Design the inner length of a folding drone arm, from the body to the fold hinge. Radii are from the body's centre.

Two clamps, each 10 mm long with a 30 mm bore, hold it at radii of 60 and 100 mm. An M3 screw comes up through the inner clamp to key it against turning. At the far end it butts on the hinge's collar at radius 337.5. A spigot on the hinge, 26.7 mm across and 30 mm long, goes inside it, with an upright 2.5 mm cross hole at radius 316.5. A 12 mm bundle of motor leads runs through. Keep the middle of the body free to a radius of 40 mm, where the leads spread out.

The rotor, at radius 650, pulls up with 49 N. We have no carbon fibre in stock. Quantity: 600 a year.

The clamps and the spigot fix the diameters: 30 mm outside and 27 mm inside, which leaves 0.15 mm all round for the bond. The bore passes the leads easily.

The worst bending is at the outer clamp's face, 545 mm from the rotor: 49 x 0.545 = 26.7 N m. The section modulus is 912 mm³, so the stress is 29 MPa. Phenolic laminate tube stands that and can be sawn from stock. It is about eight times less stiff than carbon fibre, though, and the arm's flexing has to be tested in flight. Carbon tube of the same size would fit without other changes.

The tube is 291.5 mm long and starts at radius 46, so it passes right through the inner clamp and 9 mm beyond. A jig places the holes: 2.5 mm through both walls for rivets, 21 mm from the hinge end, and 3.2 mm through one wall for the keying screw.

CAD program (CadQuery, mm):

```python
"""Inner tube, along x from its inner end at radius 46. It is drawn upside down: the keying screw's hole, on top here, faces down in the arm."""

import cadquery as cq

ARM_D, ARM_BORE = 30, 27
ROOT_R = 46  # inner end of the inner tube
CLEAR = {2.5: 2.7, 3: 3.2}
JOINT_R = 368
INNER_END = -30.5
RIVET_HOLE = 2.5
RIVET_SET = 21
CLAMP_RS = (60, 100)

INNER_L = JOINT_R + INNER_END - ROOT_R


def tube(d, bore, length, cross=(), near=()):
    """Along x from 0. Holes (x, d): cross, upright through both walls; near, through the upper wall only."""
    part = cq.Workplane("YZ").circle(d / 2).circle(bore / 2).extrude(length)
    for x, hole in cross:
        part = part.cut(cq.Workplane("XY").center(x, 0).circle(hole / 2).extrude(d, both=True))
    for x, hole in near:
        part = part.cut(cq.Workplane("XY").center(x, 0).circle(hole / 2).extrude(d))
    return part


INNER_TUBE = (ARM_D, ARM_BORE, INNER_L, [(INNER_L - RIVET_SET, RIVET_HOLE)], [(CLAMP_RS[0] - ROOT_R, CLEAR[3])])

result = tube(*INNER_TUBE)
```
